An oval bore, 25 x 19, needs its piston: double acting, 6.5 bar, 4.8 mm stroke, 1,500 a year. Heights count from the piston's lower end, at rest.

The bore's roof is at 16.5. At full stroke the lower end lands on an 11.5 mm boss. A closing spring, 16 outside and 12.4 inside, pushes up at height 7.5 with 79 to 119 N, and must stay centred.

A 6.95 rod comes from below and guides the piston; its play lets the crown lean up to 0.14. Its top 2.5 mm is a 6 mm tenon with flats 5 apart, facing the bore's long sides, ending at 10.5. An M3 x 14 cap screw from above, head 5.5 x 3, goes 11.7 into it. No air may pass along rod or screw.

Two magnetic switches stand outside one long side, 2.5 either side of centre, and must see the piston at height 10. Assemblers shouldn't have to watch which way round it goes. Clean, dry air.

The rod does the guiding, so the piston only has to seal. I mill it from 7075-T6 and anodise it. A gap of 0.2 mm all round is more than the 0.14 mm lean, so metal never touches the bore. One quad ring, 1.78 mm in a 1.5 mm gland, seals both ways.

The hub is 11.5 mm across and 7.5 mm long: it centres the spring with 0.45 mm of air and lands on the boss. Inside is a 7 mm pilot with an O-ring groove, which closes the leak along rod and screw. Above it a socket with 5.05 mm between its flats holds the tenon square to the oval. The tenon seats on its floor, with 2.3 mm of metal under the screw head.

A dish 3.2 mm deep sinks the 3 mm head, so the crown can come within 0.5 mm of the roof. Each long side has a pocket for a 3 x 4 mm magnet, so either way round works.

The part in build123d (millimetres):

```python
"""Piston."""

from math import radians, tan
from build123d import *

M3_CLEAR = 3.4
EDGE = 0.15
LEAD_IN, DRILL_ANGLE = 0.3, 118
CHANNEL_DEPTH = 11
PISTON_STROKE = 4.8
ROD_BORE, ROD_PLAY, ROD_L = 7, 0.05, 25.5  # the hard coat takes 0.025 of the play
TENON_FLATS = 5
BORE_L, BORE_W = 25, 19
FLOOR_Z = 13.5
HUB_D, BOSS_H = 11.5, 7.7  # hub and boss centre the spring; the boss guides the rod
BOSS_Z = FLOOR_Z + BOSS_H
ROD_GROOVE_D = 9.4
ROD_GROOVE_W = 2
QUAD_GLAND = 1.5
QUAD_GROOVE_W = 2.3
PISTON_GAP = 0.2
HUB_L, HEAD_H = 7.5, 8.5
PISTON_H = HUB_L + HEAD_H
PISTON_Z = BOSS_Z + PISTON_STROKE
SOCKET_Z = CHANNEL_DEPTH + ROD_L - PISTON_Z
SOCKET_L, SOCKET_W, SOCKET_R, SOCKET_DEPTH = 6.3, TENON_FLATS + ROD_PLAY, 1.5, 2.3  # takes the rod's tenon
PILOT_DEPTH = SOCKET_Z - SOCKET_DEPTH
HUB_SEAL_Z, QUAD_Z = 3.5, 13.5
DISH_RIM, DISH_DEPTH = 3.5, 3.2
MAGNET_Z = 10
MAGNET_HOLE_D, MAGNET_HOLE_DEPTH = 3.1, 4.1
STANDING = (Align.CENTER, Align.CENTER, Align.MIN)
HANGING = (Align.CENTER, Align.CENTER, Align.MAX)


def above(z, points):
    """Places for holes that enter from above at height z."""
    return [Location((x, y, z)) for x, y in points]


def below(z, points):
    """Places for holes that enter from below at height z."""
    return [Location((x, y, z), (180, 0, 0)) for x, y in points]


def on_flanks(y, z):
    """Places that face the front and the rear, y from the centre."""
    return [Location((0, s * y, z), (-s * 90, 0, 0)) for s in (-1, 1)]


def drill_point(d, angle=DRILL_ANGLE):
    return d / 2 / tan(radians(angle / 2))


def holes(places, d, depth, mouth=EDGE):
    """Holes with a chamfered mouth."""
    with Locations(*places):
        Cylinder(d / 2, depth, align=HANGING, mode=Mode.SUBTRACT)
        if mouth:
            Cone(d / 2, d / 2 + mouth, mouth, align=HANGING, mode=Mode.SUBTRACT)


def drilled(places, d, depth):
    """Blind holes that end in the drill's point."""
    holes(places, d, depth, mouth=0)
    with Locations(*places), Locations((0, 0, -depth)):
        Cone(0, d / 2, drill_point(d), align=HANGING, mode=Mode.SUBTRACT)


def oval(z, grow=0):
    """The cylinder's outline at height z, grown all round."""
    with BuildSketch(Plane.XY.offset(z)) as outline:
        SlotOverall(BORE_L + 2 * grow, BORE_W + 2 * grow)
    return outline.sketch


def oval_band(z, grow, width):
    """A band of that width inside the grown outline."""
    with BuildSketch(Plane.XY.offset(z)) as band:
        SlotOverall(BORE_L + 2 * grow, BORE_W + 2 * grow)
        SlotOverall(BORE_L + 2 * (grow - width), BORE_W + 2 * (grow - width), mode=Mode.SUBTRACT)
    return band.sketch


with BuildPart() as piston:
    extrude(oval(HUB_L, -PISTON_GAP), amount=HEAD_H)
    rims = piston.edges().group_by(Axis.Z)
    chamfer(rims[0] + rims[-1], LEAD_IN)
    Cylinder(HUB_D / 2, HUB_L, align=STANDING)
    chamfer(piston.edges().group_by(Axis.Z)[0], LEAD_IN)

    # Quad ring groove and the dish in the crown
    extrude(oval_band(QUAD_Z, 0, QUAD_GLAND), amount=QUAD_GROOVE_W / 2, both=True, mode=Mode.SUBTRACT)
    extrude(oval(PISTON_H, -DISH_RIM), amount=-DISH_DEPTH, mode=Mode.SUBTRACT)

    # Pilot for the rod with its seal groove, socket for the tenon, and the screw's hole
    holes(below(0, [(0, 0)]), ROD_BORE, PILOT_DEPTH, LEAD_IN)
    with Locations((0, 0, HUB_SEAL_Z)):
        Cylinder(ROD_GROOVE_D / 2, ROD_GROOVE_W, mode=Mode.SUBTRACT)
    with BuildSketch(Plane.XY.offset(PILOT_DEPTH)):
        RectangleRounded(SOCKET_L, SOCKET_W, SOCKET_R)
    extrude(amount=SOCKET_DEPTH, mode=Mode.SUBTRACT)
    holes(above(PISTON_H, [(0, 0)]), M3_CLEAR, PISTON_H, mouth=0)

    # A magnet in each flank: either way round, one lies behind the two sensor slots
    drilled(on_flanks(BORE_W / 2 - PISTON_GAP, MAGNET_Z), MAGNET_HOLE_D, MAGNET_HOLE_DEPTH)

result = piston.part
```
